A robot's gripper hangs on a boom that rises forward at 45 degrees from an upright tool plate, and two of these sides, 92 mm apart, join everything together. Take as zero the point on the tool plate's front face 120 mm above the flange's centre, with x along the boom: a back plate 132 mm wide lies on top from x = 10 to 380, and the gripper's plate, from x = 154 to 378, is screwed up against the underside 80 mm below, by four M6 screws that come down from the back plate and pass 3 mm outside the sides at x = 236 and 342; where the sides meet it, the tool plate ends 206 mm below zero, and its screw heads leave the band from 9 to 60 mm on either side of the centre free. Allow 500 N at the gripper, x = 288, in hot spray; 800 sides are needed a year.

As a pair, the sides work as the webs of a channel, which is open below as far as the gripper's plate. With two webs 80 mm deep and 6 mm thick, 500 N gives 500 × (288 − 82) / 12,800 = 8 MPa at x = 82, where the heel has run out. Stress therefore doesn't set the thickness; 6 mm is easy to fillet weld and keeps the boom stiff.

The shape is a straight arm 370 mm long that grows into a heel. The heel is cut at 45 degrees, so it stands flat on the tool plate, and it is 196 mm long. That spreads the root moment over a long weld, and the heel still ends 10 mm above the plate's lower edge. A 150 mm radius leads from the heel into the lower edge, which is straight where the gripper's plate bears.

S235 is laser cut and welded without preparation. Beside the four screws, the fillet to the back plate goes on the inside only: with a throat of 3 mm it is 4.2 mm wide, and outside it would reach them. The sides have no holes and are flat, so the same piece serves left and right.

CAD program (CadQuery, mm):

```python
"""Boom cheek."""

import math
import cadquery as cq


def cos(degrees):
    return math.cos(math.radians(degrees))


def sin(degrees):
    return math.sin(math.radians(degrees))


BOOM_SLOPE = 45
BOOM_LENGTH = 370
BOOM_DEPTH = 80
BOOM_SHEET = 6
BOOM_HEEL = 196
BOOM_CHEEK = [(0, 0), (-BOOM_HEEL * sin(BOOM_SLOPE), -BOOM_HEEL * cos(BOOM_SLOPE)), (60, -BOOM_DEPTH), (BOOM_LENGTH, -BOOM_DEPTH), (BOOM_LENGTH, 0)]

result = (
    cq.Workplane("XY")
    .polyline(BOOM_CHEEK)
    .close()
    .extrude(BOOM_SHEET)
    .edges(cq.selectors.NearestToPointSelector((60, -BOOM_DEPTH, BOOM_SHEET / 2)))
    .fillet(150)
)
```
